Design the knob with which the listener tunes a table radio. It is turned through nearly seven turns at a time, so it must be easy to grip and must not slip on its spindle.

The spindle is plain round steel, 5.95 mm in diameter, with no flat. It comes through a 10 mm hole in the wooden front and ends 12 mm in front of it. The knob must not rub on the front: leave about 2 mm. The window surround begins 35 mm above the spindle's axis, and fingers need room below it.

The drive slips before the torque reaches 0.05 N m, so that is the most the knob passes on. A repairer must be able to take it off from the front with a hand tool, many times over. Living-room use; 3,000 a year.

Seven flats give the fingers something to push on. The knob is about 34 mm across and 16 mm high, which leaves some 17 mm below the window surround. Its edges are rounded, and two shallow rings decorate the face.

It is compression-moulded in brown phenolic with 2 degrees of draft, but 1 degree in the cored hole for the spindle. The back is cored 12 mm deep round a 14 mm hub, so there is less to cure. The rib across the back is still 10 mm thick, and solid on the side away from the screw, so it sets the curing time. The bore is drilled to 6.1 mm after moulding and is 12 mm deep, so it takes the 10 mm of spindle with 2 mm to spare.

An M4 grub screw holds it. Passing 0.05 N m needs about 50 / (2 × 0.15 × 3) = 56 N at its point. A thread in phenolic would crumble with repeated removal, so the screw runs in a knurled brass insert, 6 mm long, moulded into a 10 mm rib that leaves 2 mm of phenolic each side of it.

The part in CadQuery (millimetres):

```python
"""Tuning knob. z = 0 is its back, 2 mm in front of the wooden front; z runs along the spindle's axis to the listener, and the grub screw enters from -y."""

import math

import cadquery as cq

KNOB_R, KNOB_H, KNOB_FACETS, KNOB_RINGS = 18, 16, 7, (12.5, 9)
KNOB_BORE = 6.1
KNOB_DEEP = 12
GRUB_Z = 6
INSERT_D, INSERT_L, INSERT_SEAT, GRUB_WAY = 6, 6, 3.5, 4.3  # the grub screw runs in a moulded-in brass insert


def shaft_holes(machined):
    """A knob's cored hole, or its bore for a 6 mm shaft, with the room of the insert and the way to its screw."""
    cored = KNOB_DEEP - 1.5
    holes = cq.Workplane(obj=cq.Solid.makeCone(2.8, 2.6, cored))

    # the insert ends in this groove, clear of the bore
    low = (GRUB_WAY + 0.2) / 2
    high = low - cored / math.tan(math.radians(89))
    groove = (
        cq.Workplane("XZ")
        .polyline([(-low, 0), (low, 0), (high, cored), (-high, cored)])
        .close()
        .extrude(INSERT_SEAT)
    )
    insert = cq.Workplane("XZ", origin=(0, -INSERT_SEAT, GRUB_Z)).circle(INSERT_D / 2).extrude(INSERT_L)
    way = (
        cq.Workplane("XZ", origin=(0, -INSERT_SEAT - INSERT_L, GRUB_Z))
        .circle(GRUB_WAY / 2)
        .extrude(KNOB_R - INSERT_L)
    )
    holes = holes.union(groove).union(insert).union(way)
    if machined:
        holes = holes.union(cq.Workplane("XY").circle(KNOB_BORE / 2).extrude(KNOB_DEEP))
    return holes


machined = True

corners = [
    (KNOB_R * math.cos(a), KNOB_R * math.sin(a))
    for a in (math.pi / 2 + 2 * math.pi * i / KNOB_FACETS for i in range(KNOB_FACETS))
]
outline = cq.Sketch().polygon(corners + corners[:1]).vertices().fillet(3)

knob = (
    cq.Workplane("XY")
    .placeSketch(outline)
    .extrude(KNOB_H, taper=2)
    .faces(">Z")
    .edges()
    .fillet(1.5)
)

for r in KNOB_RINGS:
    knob = knob.cut(cq.Workplane("XY", origin=(0, 0, KNOB_H)).circle(r).circle(r - 1.2).extrude(-0.4))

# cored
pockets = (
    cq.Sketch()
    .circle(KNOB_RINGS[0])
    .circle(7, mode="s")
    .rect(INSERT_D + 4, 2 * KNOB_R, mode="s")
)
knob = knob.cut(cq.Workplane("XY").placeSketch(pockets).extrude(KNOB_DEEP, taper=2))

result = knob.cut(shaft_holes(machined))
```
